Each arm of a spraying quadcopter folds down at a hinge. This is the hinge's fixed half, on the end of the inner tube. 600 a year.

Datum: butt face and tube axis; distances run inward, in mm.
- Inner tube: 30 outside, 28 inside; its end is 22 from the butt face.
- Other half: one central knuckle, 10 wide and 5 in radius, on a 5 x 22 dowel in the butt plane, 10 below the axis. It folds down by 90° and must stop there against this half.
- Lock collar: bore 36, slides over the joint and must stop 24 in. An O-ring of 2 cord must brake its last 6.
- Clip ring: bore 39.2, 7 wide, centred 36 in; one M3 screw from the side.
- Cable passage: 20 x 13 slot, centred 5 above the axis, closed by a rubber bung.
- Bending: up to 25 N m.
- Leg socket begins 72 in.
- Spray and grit.

Most faces share the tube's axis, so the part is turned from 6061 and only the knuckles and cable slot are milled, end on.

Two knuckles leave a 10.2 mm gap for the moving one. The dowel is pressed into 4.97 mm holes here, so it turns only in the other half. The knuckles' undersides and the recess floor between them both lie 5.5 mm from the dowel's axis, so the other half comes to rest flat on them at 90°. The 9 mm web behind the butt face carries the cable slot and gives the bung a seat.

A 35.9 mm spigot guides the collar, which stops on a 39 mm shoulder 24 mm in. The O-ring groove lies 18 mm in, so the collar meets it one 6 mm stretch before closing. Its 32.6 mm floor squeezes the cord by 15%. That leaves 2.3 mm of metal under it, yet 25 N m / 1,550 mm³ is only 16 MPa.

The shoulder is 16 mm long, so the clip sits on it too. The clip's screw has its thread here and runs on into the tube, which it keys. The tube is bonded 32 mm deep. Hard anodising resists grit on the spigot.

CAD program (CadQuery, mm):

```python
"""Hinge fork."""

import cadquery as cq

TUBE_D = 30
BOND = 0.1  # play of a bonded socket
EDGE = 0.5  # lead-in chamfer
M3 = 3
THREAD_D = 35
SPIGOT_BORE = 36
SPIGOT_PLAY = 0.1
PIN_L = 22
PIN_DROP = 10
PIN_SEAT = 4.97
KNUCKLE_R, KNUCKLE_ROOM, KNUCKLE_TOP, CHIN_BACK = 5, 5.5, -3, 8.5
FORK_GAP = 10.2
RECESS_FILLET = 2.1
WIRE_WAY, WIRE_WAY_Z, HINGE_WEB, HINGE_BORE = (20, 13), 5, 9, 28  # the arm's XT60 plug passes it
FORK_L, FORK_D, FORK_SHOULDER, SHOULDER_D, SHOULDER_L, FORK_SEAT, FORK_SCREW = 54, 33, 24, 39, 16, 22, 36
O_RING_X = 18
O_RING_FLOOR = 32.6
O_RING_GROOVE = 2.8


def socket_bore(length, seat):
    """The inside of a hinge fitting, from its mouth: tube socket, shoulder and wire room."""
    r = (TUBE_D + BOND) / 2
    return [(r + EDGE, length), (r, length - EDGE), (r, seat), (HINGE_BORE / 2, seat), (HINGE_BORE / 2, HINGE_WEB)]


SPIGOT_R, GROOVE_ENDS = (SPIGOT_BORE - SPIGOT_PLAY) / 2, (O_RING_X - O_RING_GROOVE / 2, O_RING_X + O_RING_GROOVE / 2)
O_RING_SEAT = [(SPIGOT_R, GROOVE_ENDS[0]), *[(O_RING_FLOOR / 2, x) for x in GROOVE_ENDS], (SPIGOT_R, GROOVE_ENDS[1])]
FORK_OUTSIDE = [(SPIGOT_R, -KNUCKLE_R), (SPIGOT_R, FORK_SHOULDER), (SHOULDER_D / 2, FORK_SHOULDER),
                (SHOULDER_D / 2, FORK_SHOULDER + SHOULDER_L), (FORK_D / 2, FORK_SHOULDER + SHOULDER_L + (SHOULDER_D - FORK_D) / 2),
                (FORK_D / 2, FORK_L - EDGE), (FORK_D / 2 - EDGE, FORK_L)]
FORK_KNUCKLES = [(FORK_GAP / 2, PIN_L / 2), (-PIN_L / 2, -FORK_GAP / 2)]
FORK_RECESSES = [(-THREAD_D, -PIN_L / 2), (-FORK_GAP / 2, FORK_GAP / 2), (PIN_L / 2, THREAD_D)]

outside = [FORK_OUTSIDE[0], *O_RING_SEAT, *FORK_OUTSIDE[1:]]
bore = socket_bore(FORK_L, FORK_SEAT)
chin = -PIN_DROP - KNUCKLE_ROOM

# everything in front of the web, except the rounded knuckles
waste = cq.Workplane(origin=(-KNUCKLE_R, 0, 0)).box(KNUCKLE_R, 2 * THREAD_D, 2 * THREAD_D, centered=(False, True, True))
for y0, y1 in FORK_KNUCKLES:
    knuckle = (
        cq.Workplane(origin=(-KNUCKLE_R, y0, chin))
        .box(KNUCKLE_R + CHIN_BACK, y1 - y0, KNUCKLE_R - PIN_DROP - chin, centered=False)
        .edges("|Y and <X")
        .fillet(KNUCKLE_R)
    )
    waste = waste.cut(knuckle)

# room between and beside the knuckles
for y0, y1 in FORK_RECESSES:
    recess = (
        cq.Workplane(origin=(0, y0, -THREAD_D))
        .box(KNUCKLE_ROOM, y1 - y0, KNUCKLE_TOP + THREAD_D, centered=False)
        .edges("|X and >Z")
        .fillet(RECESS_FILLET)
    )
    waste = waste.union(recess)

# room below the chin
waste = waste.union(
    cq.Workplane(origin=(0, 0, -THREAD_D)).box(CHIN_BACK, 2 * THREAD_D, chin + THREAD_D, centered=(False, True, False))
)

profile = [(0, -KNUCKLE_R), *outside, *bore, (0, HINGE_WEB)]
fitting = (
    cq.Workplane("XZ")
    .polyline([(x, r) for r, x in profile])
    .close()
    .revolve(360, (0, 0, 0), (1, 0, 0))
    .cut(waste)
)

wire_mouth = cq.Workplane("YZ", origin=(0, 0, WIRE_WAY_Z))
wire_way = wire_mouth.slot2D(*WIRE_WAY).extrude(HINGE_WEB)
wire_lead_in = wire_mouth.slot2D(*[size + 2 * EDGE for size in WIRE_WAY]).extrude(EDGE, taper=45)
pin_hole = cq.Workplane("XZ").center(0, -PIN_DROP).circle(PIN_SEAT / 2).extrude(THREAD_D, both=True)
screw = cq.Workplane("XZ").center(FORK_SCREW, 0).circle(M3 / 2).extrude(THREAD_D)

result = fitting.cut(wire_way).cut(wire_lead_in).cut(pin_hole).cut(screw)
```
